Under the level loading end of a cleated belt conveyor, the returning belt and its wheels need a cover that also catches dirt.

- Measure y from the tail pulley's axis, x from the middle, z from the side rails' underside, 360 mm above the floor.
- Close y = 385 to 1,395. The next guard begins at y = 1,397.
- M8 weld nuts sit in the rails' flanges at x = ±280, y = 702.5, 1,002.5 and 1,302.5.
- A stand's brackets lie under the rails from y = 475 to 605. They reach inward to x = ±268, their upright walls stand outside x = ±297, and their bolt heads reach z = −11.
- At y = 385 the cleats' tips pass at z = +12 with a straight belt, and at +8 at rated load.
- It is drawn out toward the tail, over that stand's legs, whose tops are at z = −50.
- Load: dirt. Dry hall.
- Yearly need: 60.

This cover has to pass a stand and stay clear of a sagging belt. It is a shallow tray of 1.2 mm DC01 sheet, laser cut, folded and powder coated.

A flat sheet would leave the cleats only 8 mm at rated load, and dirt lies in that gap. With a depth of 12 the floor's top lies 10.8 below the rails, and the gap becomes 19. The tray, 590 wide, still slides out between the brackets' walls, through the 39 mm between the bolt heads and the leg tops.

The brackets occupy the rails' underside up to y = 605, so the rims are cut away as far as y = 610. What remains is a tongue 530 wide, which passes between the brackets with 3 mm on each side. The tongue carries only dirt, so it can reach 225 past the rims without bolts of its own. The rims beyond it have three 9 mm holes a side, matching the weld nuts.

The part in build123d (millimetres):

```python
"""Infeed tray. Closes the underside of the loading end as far as the next guard"""

from build123d import *

NEAR, FAR = -1, 1
SIDES = (NEAR, FAR)
INFEED_L = 1765
HALF_W = 300  # to the outside of the webs
TRAY_R = 2
FLANGE_BOLT_X = 280
INFEED_SPAN = (385, INFEED_L - 10)
TRAY_T, TRAY_HALF, TRAY_RIM = 1.2, 265, 295
TRAY_NOTCH = 140  # the rims are cut away at a stand
INFEED_TRAY_H = 12
INFEED_TRAY_BOLTS = [-300, 0, 300]  # from the middle of the rims' length
INFEED_STANDS = (540, 1465)
CLEAR = {4: 4.5, 5: 5.5, 6: 6.6, 8: 9, 10: 11, 12: 13.5}
INFEED_TRAY = (INFEED_STANDS[0] + TRAY_NOTCH / 2, INFEED_STANDS[1] - TRAY_NOTCH / 2)
DOWN = (Align.CENTER, Align.CENTER, Align.MAX)


def folded(plane, points, t, r=None):
    """Section of folded sheet that lies left of the points; the inside radius is r, or else one thickness."""
    line, r = [Vector(p) for p in points], r or t
    lefts = [Vector(a.Y - b.Y, b.X - a.X).normalized() for a, b in zip(line, line[1:])]
    back = [p + (a + b) * (t / (1 + a.dot(b))) for p, a, b in zip(line, lefts[:1] + lefts, lefts + lefts[-1:])]
    with BuildSketch(plane) as section:
        Polygon(*[(p.X, p.Y) for p in line + back[::-1]], align=None)
        for k in range(1, len(line) - 1):
            inside, outside = (back[k], line[k]) if lefts[k - 1].cross(lefts[k]).Z > 0 else (line[k], back[k])
            fillet(section.vertices().sort_by_distance(inside)[0], r)
            fillet(section.vertices().sort_by_distance(outside)[0], r + t)
    return section.sketch


def across(s):
    """The cross-section at s; its normal points to the tail."""
    return Plane.XZ.offset(-s)


INFEED_TRAY_HOLES = [sum(INFEED_TRAY) / 2 + s for s in INFEED_TRAY_BOLTS]


def tray(span, depth, bolts):
    outline = [(-TRAY_RIM, -TRAY_T), (-TRAY_HALF, -TRAY_T), (-TRAY_HALF, -depth), (TRAY_HALF, -depth), (TRAY_HALF, -TRAY_T), (TRAY_RIM, -TRAY_T)]
    with BuildPart() as pan:
        extrude(folded(across(span[1]), outline, TRAY_T, TRAY_R), amount=span[1] - span[0])
        with Locations(*[(side * FLANGE_BOLT_X, s) for side in SIDES for s in bolts]):
            Hole(CLEAR[8] / 2)
    return pan.part


span = (INFEED_SPAN[0], INFEED_TRAY[1])
depth = INFEED_TRAY_H
bolts = INFEED_TRAY_HOLES
rims_from = INFEED_TRAY[0]

with BuildPart() as pan:
    add(tray(span, depth, bolts))
    Box(2 * HALF_W, 2 * rims_from, 4 * TRAY_T, align=DOWN, mode=Mode.SUBTRACT)

result = pan.part
```
